This is the left half of a toy dinosaur's head, which a child pushes and lifts to start the toy. Positions are from the neck pivot, on the head's middle plane.

- The right half brings two 2 mm tapping screws, 21 mm ahead and 15.2 up, and 16.8 behind and 46.5 up. The floors of its 4.2 mm sockets lie 10.5 mm left of the middle.
- The neck post ends in a paddle 18.4 long and 9.2 high, centred 20 up. With a plate on it, its left face is 3 mm out. Two 6 mm bosses, 5.6 mm fore and aft, reach 5.2 mm out.
- The body's neck is about 24 mm across and has a flat rim 5 mm up. The head must stop on it after 10° each way, with 25 N on the snout 34 mm ahead.
- A 24 mm domed eye lens is glued in from inside.
- A crest half, 5 mm thick at its band, sits on top with two 1.8 mm pegs, and must survive falls.
- The left face shows no screws. 200,000 a year.

A glossy, rounded skin with a mouth and nostril, in this number, means moulded ABS. The wall is 1.7 mm, and the shell draws sideways from the middle plane. A groove 0.3 mm deep along the rim turns the joint into an even line.

The screws come from the right, so this half has only their bosses. They start 10.5 mm out, which keeps them short, and they are hollow down to the wall to limit sink marks.

Two ribs, 6.2 mm apart, hold the post's bosses from above and below, and their edges bear on the plate. Upright ribs hold the paddle's ends with 0.1 mm of play. Their outer faces stand 10.1 mm fore and aft of the pivot, and they end about 6.9 mm above it. At 10° they land on the neck's rim. The snout load becomes 25 × 34/10.1 = 84 N there, shared with the right half.

Thicker ribs would show as sink marks on the glossy cheek. From 1.1 mm at the edge, 0.6° of draft on each side over some 25 mm would make them 1.6 mm at the 1.7 mm wall, where about 1 mm is the limit. So they are 0.8 mm at the edge with 0.25° of draft, in slots polished along the draw: 0.8 + 2 × 25 × tan 0.25° = 1.0 mm.

The upright ribs, 17.7 mm high, still bear their half of the 84 N at the wall: 42 × 26 × 6/(1.0 × 17.7²) = 21 MPa, about half of what ABS takes. But their lower edges, if free for the 9 mm below the post's ribs, would have only (0.8/1.1)³ = 0.4 of the stiffness of 1.1 mm ribs against folding. So a third rib like the post's two ties them together 12 mm above the pivot, from 3 mm out. With 5 mm left free, they are 0.38 × (9/5)³ = 2.2 times as stiff as 1.1 mm ribs without that tie.

Under the crest's slot stand six ribs, 0.9 mm thick. They carry the crest's band in a fall, so that the pegs only locate it. In 2 mm bores the pegs would touch first: they would have less than 0.1 mm of play all round, while the band stands 0.15 mm off the ribs. So the bores are 2.4 mm, which gives the pegs over 0.25 mm. With 0.6° of draft these ribs would sink too: over some 16 mm they would grow to 0.9 + 2 × 16 × tan 0.6° = 1.2 mm at the wall. They also have 0.25° of draft, which keeps them at 1.0 mm.

CAD program (build123d, mm):

```python
"""Left head shell. X runs aft, Y up and Z out to the left from the middle plane; the neck pivot is at X = -22, Y = 63."""

import math
from bisect import bisect
from functools import cache
from itertools import accumulate
from build123d import *

DRAFT = 0.6  # degrees, on bosses and bores
RIB_DRAFT = 0.25  # degrees, on ribs: their slots are polished along the draw, so that they stay thin at the glossy wall
SKIN_DRAFT = 1.5  # degrees, where a shell meets its parting
SHUT_DRAFT = 3  # degrees, in notches and windows, where the mould's halves shut on each other
PLAY = 0.2
LEAD_IN = 0.35
SEAM_GROOVE = 0.3, 0.2  # the line where two shells meet: deep, wide
PILOT = 1.5
SCREW_HOLE = 2.3
SCREW_SEAT = 1.4
BOSS, WELL, WELL_TUBE = 4, 4.3, 6.4  # a screw's boss, the well that sinks its head
PEG, PEG_PLAY = 1.8, 0.6  # the play lets the crest land on its ribs before its pegs bear
PEG_BOSS = 3.8
SPIGOT, RIB = 0.6, 0.8  # how far a boss enters its mate; a rib's thickness at its edge
HEAD_WALL = 1.7
HEAD_LOBES = [(-19.8, 94, 28.1, 28.2, 29.2, 2.2, 2.1, 2, 1),  # skull
              (-24.5, 82, 26, 16.3, 30.2, 2.1, 2.1, -4, 6),  # cheeks
              (-43, 88.8, 20.9, 18.2, 23.5, 2, 2.1, 19, 4),  # snout
              (-43, 77, 14.6, 5.6, 17.5, 2.4, 2.1, 6, 2.5),  # chin
              (-22.2, 63.5, 13.2, 10.5, 14, 2.1, 2.1, 0, 11.5)]  # throat
HEAD_MIDDLE = -27, 92.5
COLLAR_Z = 64.7
MOUTH, MOUTH_RISE, MOUTH_END, MOUTH_DROOP = (-58, 75.4), 0.55, -41, 2.4
MOUTH_DEEP, MOUTH_WIDE, JAW_BACK = 0.7, 0.9, 0.4
NOSTRIL, NOSTRIL_R, NOSTRIL_DEEP = (-57.2, 90.7), (1.3, 1.7), 2.4
NOSTRIL_MOUND = -56.6, 92.6, 3.8, 4.4, 1.9  # x, z, half length, half height, rise
EYE, EYE_YAW, EYE_PITCH = (-25.8, 101.7, 23.5), 20, 14  # it looks forward and up
EYE_R, EYE_DOME, SOCKET_SLOPE = 10.4, 2.4, 0.75
BROW_R, BROW_SUNK = 20, 11.6
LENS_R = 12
HEAD_SCREWS = (-43, 78.2), (-5.2, 109.5)
HEAD_BOSS = 10.5  # the wells reach so far into the left shell, whose bosses are then short and hollow
PADDLE_Z, PADDLE = 83, (9.2, 4.6)  # the top of the neck post, which the head's ribs grip; half length and half height
POST_BOSS = (6, 3.4)
WIRE_GAP = 3.4, 6.8  # in the ribs that hold the post; only the right half needs it, for the plug of the eyes' leads: half length, reach from the middle plane
HOLDER_WALL = 1.2
STOP_X, ROLL_GAP = 10.1, 0.4  # ribs in the head land on the neck's rim, fore and aft and at both sides, and bear a hand's 25 N
STOP_TIE = 12  # height over the neck pivot of the rib that ties them together
COLLAR_R = 13.3  # the collar's ball-shaped bore round the neck
CREST_MIDDLE, CREST_R, CREST_ARC, CREST_HALF = (-18, 95.7), 26.2, (-23, 105), 5
CREST_BAND = 2.6
CREST_EARS, CREST_EAR_R, CREST_EAR = (80, 2), 21, 1.5
CREST_SEATS, CREST_SEAT = (98, 66, 25, -15), (19, 0.9, 2)  # ribs of the head under the band take a fall on the crest: directions; inner radius, thickness, end over the seam
NECK_TOP = 68
NECK, NOD = (-22, 63), 10
POST_T = 3.6


def polar(r, angle, about=(0, 0)):
    return about[0] + r * math.cos(math.radians(angle)), about[1] + r * math.sin(math.radians(angle))


LENS_SPHERE = (EYE_R**2 + EYE_DOME**2) / (2 * EYE_DOME)
LEAN = math.tan(math.radians(SKIN_DRAFT))
EYE_PLACE = Pos(EYE) * Rot(Y=-EYE_YAW) * Rot(X=-EYE_PITCH)
EYE_AXIS = tuple(Plane(EYE_PLACE).z_dir)


def lobe(u, v, h, a, b, c, n, m, tilt=0):
    """A rounded body of half sizes a, b, c. n and m: 2 is an ellipse, more is fuller, less is pointed."""
    if tilt:
        cos, sin = polar(1, tilt)
        u, v = u * cos + v * sin, v * cos - u * sin
    p, q, s = abs(u / a) + 1e-9, abs(v / b) + 1e-9, abs(h / c)
    flat = (p**n + q**n) ** (1 / n)
    r = (flat**m + s**m) ** (1 / m)
    return (r - 1) / math.hypot((flat / r) ** (m - 1) * math.hypot((p / flat) ** (n - 1) / a, (q / flat) ** (n - 1) / b), (s / r) ** (m - 1) / c)


def blend(a, b, width):
    """Two forms joined with a fillet."""
    return min(a, b) - max(1 - abs(a - b) / width, 0) ** 3 * width / 6


def trim(a, b, width):
    """What two forms share, with its edge rounded."""
    return -blend(-a, -b, width)


def step(t):
    return (1 + math.tanh(t)) / 2


def reach(form, start, way, wall, guess):
    """How far it is from start along way to the form's surface, or to that of its room."""
    off = lambda t: form(start[0] + way[0] * t, start[1] + way[1] * t, way[2] * t) + wall
    a, fa = guess, off(guess)
    stride = -math.copysign(min(max(1.5 * abs(fa), 0.1), 1), fa)
    b, fb = a + stride, off(a + stride)
    while fa * fb > 0 and b > 0:
        a, fa, b, fb = b, fb, b + stride, off(b + stride)
    while abs(fb) > 2e-4 and abs(b - a) > 1e-4 and fa * fb < 0:
        c = b - fb * (b - a) / (fb - fa)
        fc = off(c)
        a, fa = (b, fb) if fb * fc < 0 else (a, fa / 2)
        b, fb = c, fc
    return b


def stations(count, close=(), end=1.1):
    """Places from -end to end across a skin (its parting is at 1), closer together about each (place, width, gain) of close."""
    fine = [end * (k / 550 - 1) for k in range(1101)]
    run = [0, *accumulate((1 + sum(gain * math.exp(-(((t - at) / width) ** 2)) for at, width, gain in close)) / (1 + t * t / 2) for t in fine[1:])]
    spots = [(min(bisect(run, s := run[-1] * k / (count - 1)), 1100), s) for k in range(count)]
    return [fine[i] - (run[i] - s) / (run[i] - run[i - 1]) * end / 550 for i, s in spots]


def skin(form, middle, along, across, wall=0, spread=(0, 0), turn=0, floor=0):
    """The solid of a form from Z = floor up: a loft through sections that fan out from middle, one at each place of across."""
    (cos, sin), sections, far = polar(1, turn), [], 3
    for v in across:
        points, lengths = [], []
        for u in along:
            s = 1 + u * u + v * v
            du, dv, dh = 2 * u / s, 2 * v / s, (2 - s) / s
            start = middle[0] + spread[0] * du * cos - spread[1] * dv * sin, middle[1] + spread[0] * du * sin + spread[1] * dv * cos
            way = du * cos - dv * sin, du * sin + dv * cos, dh
            lengths.append(t := reach(form, start, way, wall, lengths[-1] if lengths else far))
            points.append(Vector(start[0] + way[0] * t, start[1] + way[1] * t, way[2] * t))
        far = lengths[0]
        sections.append(Wire([Edge.make_spline(points, parameters=along)]))
    block = Solid.make_box(200, 200, 100, Plane((middle[0] - 100, middle[1] - 100, floor)))
    return min(block.split(Shell.make_loft(sections).face(), keep=Keep.ALL), key=lambda half: len(half.faces()))


def outline(form, middle, wall, count=160, spread=(0, 0)):
    """The face in which a form, less wall, meets its parting."""
    points, t = [], 3
    for k in range(count):
        du, dv = polar(1, 360 * k / count + 90)
        start = middle[0] + spread[0] * du, middle[1] + spread[1] * dv
        t = reach(form, start, (du, dv, 0), wall, t)
        points.append(Vector(start[0] + du * t, start[1] + dv * t))
    return Face(Wire([Edge.make_spline(points, periodic=True)]))


def slab(face, z0, z1):
    return Solid.extrude(Pos(Z=z0) * face, (0, 0, z1 - z0))


def seam_groove(form, middle, **more):
    """What a shell loses along its rim, so that the seam shows as an even line."""
    deep, wide = SEAM_GROOVE
    return slab(Face(Wire.make_rect(200, 200, Plane((*middle, 0))), [outline(form, middle, deep, 240, **more).outer_wire()]), -1, wide)


def skull_form(x, z, h):
    d = 99
    for cx, cz, *sizes, width in HEAD_LOBES:
        d = blend(d, lobe(x - cx, z - cz, h, *sizes), width)
    away = x - EYE[0], z - EYE[1], h - EYE[2]
    out = sum(a * b for a, b in zip(away, EYE_AXIS))
    r = math.sqrt(max(sum(a * a for a in away) - out * out, 0))
    d = blend(d + LEAN * h, math.hypot(r, out + BROW_SUNK) - BROW_R, 4)
    socket = -blend((EYE_R - r) * SOCKET_SLOPE, 1.8, 1.5)
    return trim(d, (out - socket) / math.hypot(1, SOCKET_SLOPE), 4.5)


def head_form(x, z, h):
    """The skull with its nostril and mouth."""
    if x > MOUTH_END + 8:
        return skull_form(x, z, h)
    mx, mz, a, b, rise = NOSTRIL_MOUND
    mound = rise * math.exp(-(((x - mx) / a) ** 2 + ((z - mz) / b) ** 2) ** 1.3)
    dimple = NOSTRIL_DEEP * math.exp(-(((x - NOSTRIL[0]) / NOSTRIL_R[0]) ** 2 + ((z - NOSTRIL[1]) / NOSTRIL_R[1]) ** 2) ** 1.3)
    over = z - MOUTH[1] - MOUTH_RISE * (x - MOUTH[0]) + MOUTH_DROOP * math.exp(min(x - MOUTH_END, 0.8) / 1.6)
    groove = MOUTH_DEEP * math.exp(-((over / MOUTH_WIDE) ** 2)) * step((MOUTH_END + 0.4 - x) / 0.8)
    jaw = JAW_BACK * step(-over) * math.exp(-((over / 5) ** 2)) * step((MOUTH_END - 1 - x) / 2.5)
    return skull_form(x, z, h - (mound - dimple) * step((h - 8) / 2)) + groove + jaw


@cache
def head_skin(wall=0):
    turn = math.degrees(math.atan(MOUTH_RISE))
    if wall:
        return skin(skull_form, HEAD_MIDDLE, stations(64), stations(64), wall, turn=turn, floor=-1)
    return skin(head_form, HEAD_MIDDLE, stations(120, [(-0.55, 0.2, 1.2), (0.15, 0.3, 0.6)]), stations(130, [(0, 0.07, 3), (0.27, 0.2, 1.2)]), turn=turn)


def Pin(d, root, tip, mode=Mode.ADD, draft=DRAFT, nose=0, mouth=0):
    """A round boss, peg or bore along Z. nose chamfers its tip; mouth flares its root, as a bore's lead-in."""
    way, r = math.copysign(1, tip - root), lambda z: d / 2 + abs(tip - z) * math.tan(math.radians(draft))
    foot = [(r(root) + mouth, root)] * bool(mouth) + [(r(root + way * mouth), root + way * mouth)]
    end = [(r(tip - way * nose), tip - way * nose)] + [(d / 2 - nose, tip)] * bool(nose)
    section = Face(Wire.make_polygon([(x, 0, z) for x, z in ((0, root), *foot, *end, (0, tip))]))
    return BasePartObject(Solid.revolve(section, 360, Axis.Z), mode=mode)


def Prism(shape, root, tip, mode=Mode.ADD, grow=0, draft=DRAFT):
    """An outline or a list of corners along Z, grown all round by grow."""
    wire = shape if isinstance(shape, Wire) else Wire.make_polygon(shape)
    ends = [(tip, grow), (root, grow + abs(tip - root) * math.tan(math.radians(draft)))]
    return BasePartObject(Solid.make_loft([Pos(Z=z) * (wire.offset_2d(out, Kind.INTERSECTION) if out else wire) for z, out in ends], ruled=True), mode=mode)


def Rib(x0, x1, y0, y1, root, tip, mode=Mode.ADD, draft=RIB_DRAFT):
    """A wall or pocket from x0 to x1 and y0 to y1, along Z."""
    return Prism([(x0, y0), (x1, y0), (x1, y1), (x0, y1)], root, tip, mode, draft=draft)


def hollow_boss(wall, face, outer=BOSS, bore=PILOT + 0.1):
    """A boss from face to the wall, to be cut from a shell's room: its bore then ends at the wall's level."""
    return Pin(outer, wall, face) - Pin(bore, wall, face, draft=-DRAFT)


def screw_well(outside, face):
    """The steel that forms a screw's well, from outside to the seat that lies on a boss's face."""
    return Pin(WELL, outside, face + math.copysign(SCREW_SEAT, outside - face))


def sector(r0, r1, a0, a1):
    arcs = [Edge.make_three_point_arc(*(polar(r, a) for a in (a0, (a0 + a1) / 2, a1))) for r in (r0, r1)]
    return Wire([*arcs, *(Edge.make_line(polar(r0, a), polar(r1, a)) for a in (a0, a1))]).moved(Pos(CREST_MIDDLE))


CUT = Mode.SUBTRACT


def lens_seat():
    """The lens's outer face, with room behind it."""
    rim = LENS_R + 0.15, math.sqrt(LENS_SPHERE**2 - (LENS_R + 0.15) ** 2) + EYE_DOME - LENS_SPHERE
    with BuildPart() as seat:
        with BuildSketch(Plane.XZ):
            with BuildLine():
                RadiusArc((0, EYE_DOME), rim, LENS_SPHERE)
                Polyline(rim, (rim[0] + 2.4, rim[1] - 4), (0, rim[1] - 4), (0, EYE_DOME))
            make_face()
        revolve(axis=Axis.Z)
    return seat.part.moved(EYE_PLACE)


def crest_slot():
    return Prism(sector(CREST_R - CREST_BAND, CREST_R + 8, *CREST_ARC), -1, CREST_HALF + 0.15, draft=SHUT_DRAFT)


def under_collar():
    return slab(Face(Wire.make_polygon([(-60, 0), (20, 0), (20, -30), (-60, -30)])), -5, 40).moved(Pos(Y=COLLAR_Z) * Rot(X=-SHUT_DRAFT))


CREST_PEGS = [polar(CREST_EAR_R, way, CREST_MIDDLE) for way in CREST_EARS]
STOP_Z = NECK[1] + (NECK_TOP - NECK[1] + STOP_X * math.sin(math.radians(NOD))) / math.cos(math.radians(NOD))


def wire(d, colour, *points):
    """The course of an electric lead; not used for this shell."""
    spots = [Vector(point[:3]) for point in points]
    runs = [(end - start).normalized() for start, end in zip(spots, spots[1:])]
    ways = [before + after for before, after in zip(runs[:1] + runs, runs + runs[-1:])]
    return {"d": d, "finish": f"{colour} plastic", "through": [[(*point, "body")[3], list(at), list(way.normalized())] for point, at, way in zip(points, spots, ways)]}


left = True

wall, seat, slot, below = 34, lens_seat(), crest_slot(), under_collar()
face, ball = POST_T / 2 + HOLDER_WALL * left, Solid.make_sphere(COLLAR_R, Plane(NECK, z_dir=(0, 1, 0), x_dir=(0, 0, -1)))
screw_boss, peg_boss, well = hollow_boss(wall, HEAD_BOSS), hollow_boss(wall, CREST_EAR, PEG_BOSS, PEG + PEG_PLAY), screw_well(wall, -HEAD_BOSS)
(gap, gap_out), nest, (seat_r, seat_t, seat_end) = WIRE_GAP, POST_BOSS[0] / 2 + 0.1, CREST_SEAT
with BuildPart() as room:
    add(head_skin(HEAD_WALL))
    add([seat, ball])
    with Locations(*HEAD_SCREWS):
        if left:
            add(screw_boss, mode=CUT)
        else:
            Pin(WELL_TUBE, wall, -HEAD_BOSS - SPIGOT, CUT)
    with Locations(*CREST_PEGS):
        add(peg_boss, mode=CUT)
    for ways, inner in ((CREST_SEATS, seat_r), (CREST_EARS, CREST_EAR_R + PEG_BOSS / 2 - 0.5)):  # the crest's seats; one stands on each peg's boss and ties it to the wall
        with Locations(*[Pos(CREST_MIDDLE) * Rot(Z=way) for way in ways]):
            Rib(inner, CREST_R, -seat_t / 2, seat_t / 2, wall, seat_end, CUT)
    with Locations((NECK[0], PADDLE_Z)):
        for way in (1, -1):
            Rib(0.5 - STOP_X, STOP_X - 0.5, way * nest, way * (nest + RIB), wall, face, CUT)
            Rib(way * STOP_X, way * (STOP_X - RIB), STOP_Z - PADDLE_Z, PADDLE[1], wall, 0.1, CUT)  # their inner faces hold the paddle's ends
        Rib(0.5 - STOP_X, STOP_X - 0.5, NECK[1] + STOP_TIE - PADDLE_Z, NECK[1] + STOP_TIE - PADDLE_Z + RIB, wall, face, CUT)
        Rib(-gap, gap, -PADDLE[1], PADDLE[1], 0, gap_out)
        Rib(-RIB / 2, RIB / 2, NECK_TOP + ROLL_GAP + 0.1 - PADDLE_Z, -nest - RIB / 2, wall, gap_out + 0.4, CUT)
with BuildPart() as shell:
    add(head_skin())
    add([room.part, slot, below], mode=CUT)
    if left:
        add(seam_groove(head_form, HEAD_MIDDLE), mode=CUT)
    else:
        with Locations(*HEAD_SCREWS):
            Pin(WELL_TUBE, 0.5, -HEAD_BOSS - SPIGOT)
            Pin(BOSS + PLAY, -HEAD_BOSS - SPIGOT, -HEAD_BOSS, CUT, mouth=LEAD_IN)
            Pin(SCREW_HOLE, -HEAD_BOSS, SCREW_SEAT - HEAD_BOSS, CUT)
            add(well, mode=CUT)

result = shell.part
```
